- Anchors one end of an extension spring on a swinging aluminium arm.
- Arm: 20 mm thick, tapped M5 right through, swinging 13°. Its face is the datum.
- Spring: its hook must sit 19 mm above the datum and stay in that plane as the arm swings. The wire is 1.4 mm thick and the hook 8.2 mm wide inside.
- Load: up to 65 N, parallel to the arm's face.
- The hook is slipped on by hand from the free end, with the post already in the arm.
- The post must not work loose under vibration, and must come out with a spanner.
- Quantity: two per machine, 1,000 a year.
- Indoors, with light oil and dust.

The spring pulls sideways 19 mm above the arm, so the foot matters most. I turn the post from C45 bar and blacken it.

An 8 mm body, 12 mm high, stands on the arm with a full shoulder. The M5 thread reaches 9 mm below it, with a 3.8 mm undercut so that the shoulder seats. Even if the shoulder gave no help, the undercut's lower end, 1.2 mm below the arm's face, would see 65 N × 20.2 mm / 5.4 mm³ = 243 MPa, which C45 bears.

Above the body the post narrows to 5 mm, so the 8.2 mm hook passes over it easily. A groove 2 mm wide and 3 mm in diameter, centred at 19 mm, keeps the 1.4 mm wire in its plane.

Two flats, 7 mm apart, take a spanner at the top of the body. Thread-locking compound holds the post against vibration.

CAD program (build123d, mm):

```python
"""Spring post."""

from build123d import *

SIDES = (1, -1)  # of the post
ARM_Y = 30
LEVER_T = 20
POST_Y = ARM_Y + LEVER_T / 2
SPRING_Y = 59
POST_BODY, POST_FLATS, POST_NECK, POST_GROOVE = 8, (7, 5), 5, (3, 2)  # across and long
POST_NECK_Y = (52, 63)
ARM_THREAD = 9
RELIEF = (1.1, 0.2)
EDGE = 0.5


def lathe(*points):
    """Half a section, as (radius, z), to revolve about z."""
    with BuildSketch(Plane.XZ) as half:
        Polygon(*points, align=None)
    return half.sketch


def stepped(start, *steps, edge=EDGE, relieved=()):
    """Half the section of a shaft that begins at start; each step is (diameter, z of its end). Ends and shoulders are chamfered; those at the levels in relieved have a groove."""
    points = [(0, start), (steps[0][0] / 2 - edge, start), (steps[0][0] / 2, start + edge)]
    for (d, z), (next_d, _) in zip(steps, steps[1:]):
        small, large, way = min(d, next_d) / 2, max(d, next_d) / 2, 1 if next_d > d else -1
        foot = [(small, z - way * RELIEF[0]), (small - RELIEF[1], z - way * RELIEF[0]), (small - RELIEF[1], z)] if z in relieved else [(small, z)]
        rim = [(large - 0.3, z), (large, z + way * 0.3)] if large - small > 0.9 else [(large, z)]
        points += (foot + rim)[::way]
    d, end = steps[-1]
    return lathe(*points, (d / 2, end - edge), (d / 2 - edge, end), (0, end))


def block(x, y, z, mode=Mode.ADD):
    """A box between pairs of coordinates."""
    with Locations((min(x), min(y), min(z))):
        Box(*(abs(b - a) for a, b in (x, y, z)), align=Align.MIN, mode=mode)


def span(size, middle=0):
    return middle - size / 2, middle + size / 2


seat_y = POST_Y
thread_l = ARM_THREAD

(top, end), (near, far) = [y - seat_y for y in POST_NECK_Y], span(POST_GROOVE[1], SPRING_Y - seat_y)
with BuildPart() as post:
    revolve(stepped(-thread_l, (5, -1.2), (3.8, 0), (POST_BODY, top), (POST_NECK, near), (POST_GROOVE[0], far), (POST_NECK, end)), Axis.Z)
    for s in SIDES:  # spanner flats
        block((s * POST_FLATS[0] / 2, s * POST_BODY), span(POST_BODY), (top - POST_FLATS[1], top), Mode.SUBTRACT)

result = post.part
```
